- Head of a pallet stopper: carries a braking lever on a piston rod. Datum: rod axis and rod end; x toward the pallet.
- Rod: M45 x 1.5 down to -15, 50 mm below that. A wiper tops out at -23 when retracted.
- Lever: 29.5 mm wide, 12 mm pivot pin at x 36, z 20. A hub tooth at about 15 mm radius must stop it 57° forward of upright.
- Damper head: 40 mm wide, z 0 to 9, locked after setting.
- Guide rod: 12 mm, at x -42, takes 575 N sideways.
- Latch: M3 pivots with 5 mm sleeves at x 23, z -5, 60 mm across.
- Lock pin guides: 7.5 mm, at x 38, y -10.5.
- Sensor M8 x 1 at x 36, z 40.
- Peak at the pivot: 6 kN backward with 6.6 kN upward.
- 1,500 a year, damp conveyor air.

A fork, a threaded hub, a slot and a stop in one small piece suit investment casting. I take 42CrMo4, tempered at the foundry, machine the fits and nickel-plate it.

The cheeks are 28 mm wide and 14.85 mm thick, with a 30.3 mm gap for the lever. At their foot the peak gives about 31 MPa of bending and 8 MPa of pull. The hub is tighter: only 3 mm of wall surrounds the rod's 50 mm diameter. That is why I want steel. The hub slides 7 mm over this diameter and shares the bending with the thread. It ends at z -22, 1 mm above the wiper.

A slot 12.1 mm wide, open to the rear, takes the guide rod on its flanks only. A cast ridge between the cheeks catches the lever's tooth. Beside it a boss gives the lock pin's hole more length. One M4 hole leads from the front to the damper's head for its lock screw.

The model, in build123d:

```python
"""Holder; z = 0 is the underside of its base, 10 mm below the rod end."""

import math
from build123d import *

def sin(degrees):
    return math.sin(math.radians(degrees))


def cos(degrees):
    return math.cos(math.radians(degrees))


def polar(radius, degrees):
    return radius * cos(degrees), radius * sin(degrees)


EDGE = 0.5  # broken edges and lead-ins
CAST_R = 0.8
ROD_D = 50
GUIDE_R = 42
GUIDE_D = 12
BASE_T = 10
HOLDER_W = 60
HOLDER_R = 1.2
BASE_EDGE_R = 0.7
FORK_GAP, FORK_FLOOR = 30.3, 11
PIVOT_X, PIVOT_H, PIVOT_D = 36, 30, 12
CHEEK_W, CHEEK_KNEE, CHEEK_R = 28, 37, 9.5
SENSOR_H, SENSOR_THREAD = 50, 8  # M8 x 1 for an inductive sensor
EXTRA_PITCH, EXTRA_H, EXTRA_THREAD, EXTRA_TAP, EXTRA_DRILL = 14, 16, 4, 7, 9  # depths
BASE_SIDE = [(-14, HOLDER_W / 2), (-25, 23), (-31, 23), (-31, 15), (-46, 15)]
GUIDE_WAY_W, GUIDE_WAY_EDGE, GUIDE_WAY_X = 12.1, 0.8, 0.6 - GUIDE_R  # the way touches the guide rod at its flanks only
NECK_THREAD, HUB_D, HUB_L, HUB_PILOT = 45, 56, 12, 7  # the hub slides over the rod's ground diameter
LATCH_X, LATCH_H, LATCH_TAP, LATCH_DRILL = 23, 5, 8, 10  # depths
SLEEVE_D, SLEEVE_SEAT, SLEEVE_MOUTH = 5, 2, 0.3  # seats for the latch sleeves
LOCK_X, LOCK_Y, LOCK_D, LOCK_BOSS_W, LOCK_BOSS_H = 38, -10.5, 7.5, 11, 14.3
RIDGE_H, LOCK_SCREW_H, SET_SCREW_H = 19.5, 14, 5
CHEEK_BACK, CHEEK_FRONT = PIVOT_X - CHEEK_W / 2, PIVOT_X + CHEEK_W / 2
BRAKING, TIPPING = 22, 35
CAM_R = 15
TOOTH_X, TOOTH_R = 3.3, 0.7  # the lever's tooth: its flank's x from the pivot with the lever upright, and its corner radius
TOOTH_CENTRE = (TOOTH_X + TOOTH_R, -math.sqrt((CAM_R - TOOTH_R) ** 2 - (TOOTH_X + TOOTH_R) ** 2))
RIDGE_X = PIVOT_X + TOOTH_CENTRE[0] * cos(BRAKING + TIPPING) + TOOTH_CENTRE[1] * sin(BRAKING + TIPPING) - TOOTH_R


def half_section(points):
    with BuildSketch(Plane.XZ) as section:
        with BuildLine():
            Polyline([(d / 2, z) for d, z in points], close=True)
        make_face()
    return section.sketch


def tapping(thread, tapped, core, drilled, plane):
    """Half section of a blind tapped hole that goes into the plane."""
    tip = core / 2 * cos(70) / sin(70)
    return plane.location * half_section([(0, 0), (thread, 0), (thread, -tapped), (core, -tapped), (core, -drilled), (0, -drilled - tip)])


def normal(plane):
    return Axis(plane.origin, plane.z_dir)


def base_outline():
    with BuildSketch() as base:
        side = [(CHEEK_BACK + 2 * HOLDER_R, HOLDER_W / 2), *BASE_SIDE]
        Polygon(*side, *[(x, -y) for x, y in side[::-1]], align=None)
        fillet(base.vertices().filter_by(lambda v: abs(v.X - BASE_SIDE[0][0]) < 0.01), 20)
        fillet(base.vertices().filter_by(lambda v: v.X < BASE_SIDE[1][0] + 0.01), HOLDER_R)
    return base.sketch


def cheek_outline():
    with BuildSketch(Plane.XZ) as cheek:
        with Locations((PIVOT_X, SENSOR_H)):
            tip = Circle(CHEEK_R, mode=Mode.PRIVATE)
        knee = Vector(CHEEK_W / 2, CHEEK_KNEE - SENSOR_H)
        x, z = polar(CHEEK_R, math.degrees(math.atan2(knee.Y, knee.X) + math.acos(CHEEK_R / knee.length)))
        Polygon((CHEEK_BACK, 0), (CHEEK_FRONT, 0), (CHEEK_FRONT, CHEEK_KNEE), (PIVOT_X + x, SENSOR_H + z),
                (PIVOT_X - x, SENSOR_H + z), (CHEEK_BACK, CHEEK_KNEE), align=None)
        add(tip)
        fillet(cheek.vertices().filter_by(lambda v: abs(v.Y - CHEEK_KNEE) < 0.01), 15)
    return cheek.sketch


def make_holder_casting(stock=0):
    """The holder as cast, with stock on the hub's end; its holes are cut afterwards."""
    with BuildPart() as holder:
        extrude(cheek_outline(), amount=HOLDER_W / 2, both=True)
        fillet([e for e in holder.edges() if abs(e.center().Y) > HOLDER_W / 2 - 0.01 and e.center().Z > 0.01], HOLDER_R)
        with BuildSketch(Plane.YZ):
            with Locations((0, RIDGE_H)):
                Rectangle(FORK_GAP, 2 * SENSOR_H, align=(Align.CENTER, Align.MIN))
        extrude(amount=CHEEK_FRONT, mode=Mode.SUBTRACT)
        with BuildSketch(Plane.YZ.offset(RIDGE_X)) as gap:
            with Locations((0, FORK_FLOOR)):
                Rectangle(FORK_GAP, SENSOR_H, align=(Align.CENTER, Align.MIN))
            fillet(gap.vertices().group_by(Axis.Y)[0], 1)
        extrude(amount=CHEEK_W, mode=Mode.SUBTRACT)
        with BuildSketch() as boss:
            Polygon((RIDGE_X - 1, -FORK_GAP / 2 - 1), (LOCK_X + LOCK_BOSS_W / 2, -FORK_GAP / 2 - 1), (LOCK_X + LOCK_BOSS_W / 2, LOCK_Y + LOCK_BOSS_W / 2),
                    (RIDGE_X - 1, LOCK_Y + LOCK_BOSS_W / 2), align=None)
            fillet(boss.vertices().group_by(Axis.X)[-1].sort_by(Axis.Y)[-1], LOCK_BOSS_W / 2 - 1)
        extrude(amount=LOCK_BOSS_H)
        fork = holder.edges().filter_by(lambda e: abs(e.center().Y) < FORK_GAP / 2 + 0.01 and BASE_T < e.center().Z < RIDGE_H + 0.01)
        fillet(fork.filter_by(lambda e: e.is_interior), CAST_R)
        with BuildPart() as base:
            extrude(base_outline(), amount=BASE_T)
            fillet(base.edges().group_by(Axis.Z)[-1].filter_by(lambda e: e.center().X < CHEEK_BACK), BASE_EDGE_R)
        Cylinder(HUB_D / 2, HUB_L + stock, align=(Align.CENTER, Align.CENTER, Align.MAX))
        fillet(holder.edges(Select.LAST).filter_by(GeomType.CIRCLE).filter_by(lambda e: abs(e.radius - HUB_D / 2) < 0.01).group_by(Axis.Z)[-1], CAST_R)
    return holder.part


HOLDER_BORE = [(ROD_D + 2 * EDGE, -HUB_L), (ROD_D, EDGE - HUB_L), (ROD_D, HUB_PILOT - HUB_L), (NECK_THREAD + EDGE, HUB_PILOT - HUB_L),
               (NECK_THREAD, HUB_PILOT - HUB_L + EDGE / 2), (NECK_THREAD, BASE_T)]
EXTRA_HOLES = [(PIVOT_X - EXTRA_PITCH / 2, EXTRA_H), (PIVOT_X + EXTRA_PITCH / 2, EXTRA_H)]

with BuildPart() as holder:
    add(make_holder_casting())
    revolve(half_section([(0, -HUB_L), *HOLDER_BORE, (0, BASE_T)]), Axis.Z, mode=Mode.SUBTRACT)
    with BuildSketch():
        with Locations((GUIDE_WAY_X - GUIDE_D / 2, 0)):
            SlotCenterToCenter(GUIDE_D, GUIDE_WAY_W)
    extrude(amount=BASE_T, mode=Mode.SUBTRACT)
    with BuildSketch(Plane.XY.offset(BASE_T)):
        with Locations((GUIDE_WAY_X - GUIDE_D / 2, 0)):
            SlotCenterToCenter(GUIDE_D, GUIDE_WAY_W + 2 * GUIDE_WAY_EDGE)
    extrude(amount=-GUIDE_WAY_EDGE, taper=45, mode=Mode.SUBTRACT)
    with Locations((LOCK_X, LOCK_Y, LOCK_BOSS_H)):
        Hole(LOCK_D / 2, LOCK_BOSS_H)
    with BuildSketch(Plane.XZ):
        with Locations((PIVOT_X, PIVOT_H)):
            Circle(PIVOT_D / 2)
        with Locations((PIVOT_X, SENSOR_H)):
            Circle(SENSOR_THREAD / 2)
    extrude(amount=HOLDER_W / 2, both=True, mode=Mode.SUBTRACT)
    for side in (-1, 1):
        with Locations(Plane((PIVOT_X, side * HOLDER_W / 2, PIVOT_H), z_dir=(0, side, 0))):
            CounterSinkHole(PIVOT_D / 2 - 1, PIVOT_D / 2 + 0.3, 2, 90)
        with Locations(Plane((PIVOT_X, side * HOLDER_W / 2, SENSOR_H), z_dir=(0, side, 0))):
            CounterSinkHole(SENSOR_THREAD / 2 - 1, SENSOR_THREAD / 2 + EDGE, 2, 90)
        face = Plane((LATCH_X, side * HOLDER_W / 2, LATCH_H), z_dir=(0, side, 0))
        revolve(tapping(3, LATCH_TAP, 2.5, LATCH_DRILL, face), normal(face), mode=Mode.SUBTRACT)
        with Locations(face):
            CounterSinkHole(SLEEVE_D / 2, SLEEVE_D / 2 + SLEEVE_MOUTH, SLEEVE_SEAT, 90)
    for x, z in EXTRA_HOLES:
        face = Plane((x, -HOLDER_W / 2, z), z_dir=(0, -1, 0))
        revolve(tapping(EXTRA_THREAD, EXTRA_TAP, 3.3, EXTRA_DRILL, face), normal(face), mode=Mode.SUBTRACT)
        with Locations(face):
            CounterSinkHole(EXTRA_THREAD / 2 - 1, EXTRA_THREAD / 2 + EDGE, 2, 90)
    with BuildSketch(Plane.XZ):  # M5 for the set screw on the rod's thread
        with Locations((0, SET_SCREW_H)):
            Circle(2.5)
    extrude(amount=-HOLDER_W / 2, mode=Mode.SUBTRACT)
    with BuildSketch(Plane.YZ):  # M4 for the absorber's lock screw
        with Locations((0, LOCK_SCREW_H)):
            Circle(2)
    extrude(amount=RIDGE_X, mode=Mode.SUBTRACT)

result = holder.part
```
